Please close the rear end of a mist blower's case so that air gets in and feathers, straw and fingers don't. Datum: the fan's axis.

The fan has a 76 mm duct and starts 58 mm inside the case's end. Floor and roof are 3 mm channels with inner faces 77 mm below and above the axis. Their side walls are 123 mm apart inside, with a 3 mm inner radius at the bends. Between the channels the case's side skins bulge to 153 mm apart inside, over the middle 84 mm of height.

M4 screws come through floor and roof from outside, 14 mm in from the end and 40 mm to each side; nobody can reach a nut in there. Two cables enter low down through M16 glands, whose nuts are 22 mm across flats.

Mist, dust and washdown. 50 a year.

The air needs more opening than the duct's 45 cm², or the grille chokes the fan. Twenty slots of 48 x 6 mm, in two columns of ten, give 56 cm². Six millimetres stops a finger far short of a fan 58 mm away, but holds back only the larger feathers. Straw is 3 to 5 mm thick and would go through endways, as small feathers would, so a stainless mesh covers the slots on the outside. It has 2 mm openings and 0.5 mm wire, and stands 10 mm off the whole 104 x 96 mm field of slots, with its rim bent back to the plate all round: that leaves 64 cm² open, where mesh laid flat on the slots would leave 36. Along the bulge the rim turns out flat for 14 mm at each side, and four 3.2 mm stainless blind rivets with washers, 60 mm to each side and 30 mm above and below the axis, hold it there.

The plate itself is one piece of 2 mm 5052 aluminium: slots and outline are laser-cut, then a flange is bent inward at top and bottom. The flanges are 24 mm long and carry pressed-in M4 nuts 14 mm from the face, since no spanner gets inside. They are 115 mm wide, which leaves 4 mm each side to clear the channels' bends.

The plate is 122 mm wide between the channel walls and widens to 151 mm in the bulge, so it has 0.5 to 1 mm to spare at the sides. Up to 3.6 mm stays open along the bulge's slopes, most of it at the channels' edges, and 4 mm at the four corners beside the flanges, enough for thin straw and small feathers. A plug of open-cell foam in each corner, and a 5 mm thick strip of it stuck inside the skins along each slope, stop them and still let water out. The program draws the plate alone, with the rivets' holes; mesh and foam are fitted after coating.

Both 16.3 mm gland holes lie 54 mm below the axis, 18 mm to each side, under the lowest slots. Powder coating covers the cut edges. The rivets' holes are cut at 3.5 mm, so that the rivets still go in once it is on.

The part in CadQuery (millimetres):

```python
"""Intake grille."""

import cadquery as cq

CASE_H = 160
CASE_Y = 66
BULGE_Y = 78
BULGE_H = 92
CHANNEL_T = 3
SHELL_T = 1.5
END_T = 2
END_FLANGE = 24
END_SCREW = (14, 40)
CLINCH = {3: 4.2, 4: 5.4, 5: 6.4}  # holes for self-clinching nuts
SIDES = (-1, 1)


def pairs(xs, y):
    return [(x, s * y) for x in xs for s in SIDES]


GRILLE_GLAND_Y = 18
GRILLE_GLAND_Z = -54
GRILLE_GLANDS = [(s * GRILLE_GLAND_Y, GRILLE_GLAND_Z) for s in SIDES]
MESH_RIVETS, RIVET_HOLE = pairs((-60, 60), 30), 3.5  # 3.2 mm rivets hold the mesh that stands over the slots


def case_end():
    """An end plate with its face on x = 0, and two flanges toward -x."""
    h, knee, y = CASE_H / 2 - CHANNEL_T, BULGE_H / 2, CASE_Y - SHELL_T - CHANNEL_T - 0.5
    flange = y - CHANNEL_T - 0.5

    # the flanges and their bends, with an inner radius of END_T
    inside = (
        cq.Workplane("XY")
        .box(END_FLANGE - END_T, 2 * flange, 2 * (h - END_T))
        .edges(">X and |Y")
        .fillet(END_T)
        .translate((-(END_FLANGE + END_T) / 2, 0, 0))
    )
    channel = (
        cq.Workplane("XY")
        .box(END_FLANGE, 2 * flange, 2 * h)
        .edges(">X and |Y")
        .fillet(2 * END_T)
        .translate((-END_FLANGE / 2, 0, 0))
        .cut(inside)
    )

    half = [(flange, -h + 2 * END_T), (flange, -h + 6), (y, -h + 9), (y, -knee + 1), (BULGE_Y - 2.5, -knee + 5)]
    half += [(u, -z) for u, z in reversed(half)]
    plate = (
        cq.Workplane("YZ")
        .polyline(half + [(-u, z) for u, z in reversed(half)])
        .close()
        .extrude(-END_T)
    )

    screws = (
        cq.Workplane("XY", origin=(0, 0, -h))
        .pushPoints(pairs([-END_SCREW[0]], END_SCREW[1]))
        .circle(CLINCH[4] / 2)
        .extrude(2 * h)
    )
    return channel.union(plate).cut(screws)


slots = (
    cq.Workplane("YZ", origin=(0, 0, 13))
    .rarray(56, 10, 2, 10)
    .rect(48, 6)
    .extrude(-END_T)
    .edges("|X")
    .fillet(2.9)
)
glands = cq.Workplane("YZ").pushPoints(GRILLE_GLANDS).circle(16.3 / 2).extrude(-END_T)
rivets = cq.Workplane("YZ").pushPoints(MESH_RIVETS).circle(RIVET_HOLE / 2).extrude(-END_T)

result = case_end().cut(slots).cut(glands).cut(rivets)
```
